The air cleaner of a turbocharged diesel engine needs a mouth in its end wall, through which up to 0.5 kg/s of clean air leaves for the turbocharger. The wall is 2 mm thick with a 186 mm hole; outside, a rubber elbow of 186 mm bore pushes 14 mm onto the mouth under a hose clip, and inside, a paper element with a 187 mm bore stands against the wall and must be centred. A steel strip 6 mm thick, which holds the element's tie rod, is to be welded across the mouth from 12 to 18 mm inside the wall's inner face. One goes into each of 50 engines a year.

One plain collar can do all three jobs: hold the hose, centre the element and carry the strip. It is a strip of 1.5 mm DC01, cut to length, rolled to 186 mm outside, welded along its seam and ground flush there, and welded into the wall all round from outside, so that no dust gets in past the element.

It is 50 mm long. Outside the wall 16 mm stands out, which gives the elbow its 14 mm and keeps its edge 2 mm off the wall. Inside, 32 mm reaches into the element, with 0.5 mm of play all round. That is enough to guide the element as it is pushed home, and it passes well beyond the tie rod's strip.

The 183 mm bore keeps the air slow: 0.5 kg/s is about 0.42 m³/s, or 16 m/s before the strip takes its share.

There is no bead under the hose, so the clip alone holds the elbow.

The part in CadQuery (millimetres):

```python
"""Cleaner outlet: z runs inward from the elbow's end, and the wall lies from z = 16 to 18."""

import cadquery as cq

CLEANER_T = 1.5

OUTLET_D = 186

result = (
    cq.Workplane("XY")
    .circle(OUTLET_D / 2)
    .circle(OUTLET_D / 2 - CLEANER_T)
    .extrude(50)
)
```
